- Carries the jewel orifice of a waterjet cutting head and seals against the valve's adapter.
- Datum: the flat shoulder in the body on which it lies. The recess above is 16 mm H5; the shoulder's inner edge is 7.75 mm across, with nothing under the middle.
- The adapter presses from above with a hollow cone, 8 degrees off flat, around a 5 mm water bore. That bore's edge may sit up to 7 mm above the shoulder.
- Clamping gives 16 kN and water at 4,140 bar another 8.1 kN.
- The jewel, 2 mm across and 1.2 mm high, sits in a brass ring of 4.43 mm, open to the water. Water presses it down with 1.3 kN. Its 0.33 mm jet leaves downward and must run square to the shoulder.
- Clean water; 3,000 a year.

This is a small bridge: 24.1 kN from above, with a 7.75 mm hole beneath. At 6 mm thick, shear around that hole is at most about 170 MPa. I estimate a bending peak of 720 MPa at the jet hole, still to be tested, so the 17-4PH is aged to H1025, near 1,000 MPa yield.

The top is an 8 degree cone to match the adapter. The rim is 15.99 mm h5, which leaves 0.01 mm of nominal play in the recess.

After turning and ageing, the base is lapped. Standing on it, rim, cone and the 4.4 mm pocket are ground in one holding, so they share an axis. The pocket's floor is then lapped parallel to the base, which aims the jet. Its 0.7 mm hole clears the jet and leaves 2.8 mm² under the jewel, loaded to about 460 MPa.

The part in CadQuery (millimetres):

```python
"""Orifice retainer. Origin: middle of the lapped base. The adapter seals on the cone."""

from math import radians, tan
import cadquery as cq

ALIGN = 0.01
EDGE = 0.3
RECESS_D = 16
RETAINER_H, RETAINER_TOP_D, RETAINER_ANGLE, RETAINER_BORE = 6, 5, 8, 0.7
SETTING_D = 4.4
JEWEL_H = 1.2
RETAINER_D = RECESS_D - ALIGN
RETAINER_RIM = RETAINER_H - (RETAINER_D - RETAINER_TOP_D) / 2 * tan(radians(RETAINER_ANGLE))


def half_section(*corners):
    """The face between the Z axis and a run of (diameter, z) corners."""
    points = [(0, corners[0][1]), *[(d / 2, z) for d, z in corners], (0, corners[-1][1])]
    return cq.Workplane("XZ").polyline(points).close()


retainer = (
    half_section((RETAINER_D - 2 * EDGE, 0), (RETAINER_D, EDGE), (RETAINER_D, RETAINER_RIM),
                 (RETAINER_TOP_D, RETAINER_H))
    .revolve(360, (0, 0, 0), (0, 1, 0))
    .faces(">Z").workplane()
    .cboreHole(RETAINER_BORE, SETTING_D, JEWEL_H)
)

result = retainer
```
